Heater cassettes of 33 kg slide into a cabinet from the rear, each on a pair of runners. This is the left one. Measure x from the cabinet's centreline, y rearward from the back of the bulkhead, and z from the cassette's underside.

- The cassette's left wall is 1.5 thick with its outer face at x −281.5. It slides on its lower edge and must be guided sideways.
- At the rear a 30 mm square tube spans y 488.5 to 518.5, its top at z −2, with an M5 thread at x −258, y 503.5. It is welded into the frame, where M5 screws need 1.5 of float each way.
- The bulkhead has a 5.5 hole at x −258, z −17, for a screw driven from the front.
- A fan rail crosses at z 15, as far back as y 35.
- Room: x −320 to −235, down to z −50.
- On the way in, a front corner puts a quarter of the weight anywhere along the runner.
- Warm, dry air; 180 a year.

The runner is a strip of 2 mm galvanised steel, since 2 is the space between the rear tube and the cassette. It is laser cut and folded, and the zinc saves a painted surface that the cassette would scrape.

Its outer edge folds up 14 as a guide, 2.5 outside the cassette's wall. The fold also makes the strip a beam. At mid-span a corner brings 33 × 9.81 / 4 = 81 N, or 81 × 488 / 4 = 9900 N·mm. A flat strip 43 wide would then see 9900 / (43 × 2² / 6) = 345 MPa and stay bent. With the fold it is about 85 MPa, counting that such an angle also bends sideways, and 110 where the fold begins.

The guide begins 39 behind the bulkhead, just past the fan rail. At the front a tab 30 wide folds down 28 against the bulkhead. It holds a press-in M5 nut, so the screw can be driven from the front with nobody behind. An 8 mm hole at the other end takes the M5 screw into the tube. A plain 5.5 hole would give only 0.25 of float each way, and the welded frame needs 1.5, which 8 gives. The screw has a washer 11 across, which just covers the hole when the screw is 1.5 off its middle. Even then the guide stands 1 clear of the cassette's wall.

The model, in CadQuery:

```python
"""Left runner."""

import cadquery as cq

RIGHT = cq.Vector(1, 0, 0)
UP = cq.Vector(0, 0, 1)
FRONT = cq.Vector(0, -1, 0)

SKIN = 1.5
PLATE = 2
FLOAT_HOLE = 8  # for M5 screws into the welded frame, under a washer: 1.5 of float each way
CLINCH = {3: (4.2, 6.3, 1.5), 4: (5.4, 7.9, 2), 5: (6.4, 8.7, 2), 6: (8.7, 11, 4)}  # shank, body, height
DEPTH = 900
TUBE = 50
POST_Y = (DEPTH - TUBE) / 2
BEARER = 30
BULKHEAD_Y = -80
FAN_RAIL_H = 35
DUCT_X = 280
CASSETTE_Z = 250
BEARER_DROP = CASSETTE_Z + PLATE + BEARER / 2
RUNNER_X = 258
RUNNER_LIP, RUNNER_TAB_W, RUNNER_TAB_H = 14, 30, 28


def bend_radius(t):
    """Inside: one punch folds all the sheet, and bars bend on their thickness."""
    return max(t, PLATE)


def setback(t):
    return bend_radius(t) + t


def flange(way, reach, length, depth, t, middle=(0, 0, 0)):
    """Folds an edge of a sheet that lies under z = 0 down, or up if the depth is negative; reach is to the outer face."""
    bend = reach - setback(t)
    outside, inside, level = (0, -t, -setback(t)) if depth > 0 else (-t, 0, bend_radius(t))
    return (
        cq.Workplane(cq.Plane(middle, way, way.cross(UP)))
        .moveTo(bend - t, outside)
        .lineTo(bend, outside)
        .tangentArcPoint((reach, level), relative=False)
        .lineTo(reach, -depth)
        .lineTo(reach - t, -depth)
        .lineTo(reach - t, level)
        .tangentArcPoint((bend, inside), relative=False)
        .lineTo(bend - t, inside)
        .close()
        .extrude(length / 2, both=True)
    )


def make_right_runner():
    """The cassette slides on it; x = 0 is the line of its two screws, and y = 0 lies 78.5 behind the back of the bulkhead."""
    front, rear, guide, inner = BULKHEAD_Y + SKIN, POST_Y + BEARER / 2 - 2, DUCT_X + 3 * PLATE - RUNNER_X, RUNNER_TAB_W / 2
    length, middle = rear - front - 2 * PLATE, (rear + front) / 2 + PLATE
    screw = cq.Workplane("XY").center(0, POST_Y).circle(FLOAT_HOLE / 2).extrude(10, both=True)
    clinch = cq.Workplane("XZ").center(0, CASSETTE_Z - BEARER_DROP).circle(CLINCH[5][0] / 2).extrude(-front)
    return (
        cq.Workplane("XY")
        .center((guide - inner) / 2 - PLATE, middle)
        .rect(guide - 2 * PLATE + inner, length)
        .extrude(-PLATE)
        .union(flange(RIGHT, guide, length - 2 * FAN_RAIL_H, -RUNNER_LIP, PLATE, (0, middle, 0)))
        .union(flange(FRONT, -front, RUNNER_TAB_W, RUNNER_TAB_H, PLATE))
        .cut(screw)
        .cut(clinch)
    )


result = make_right_runner().mirror("YZ")
```
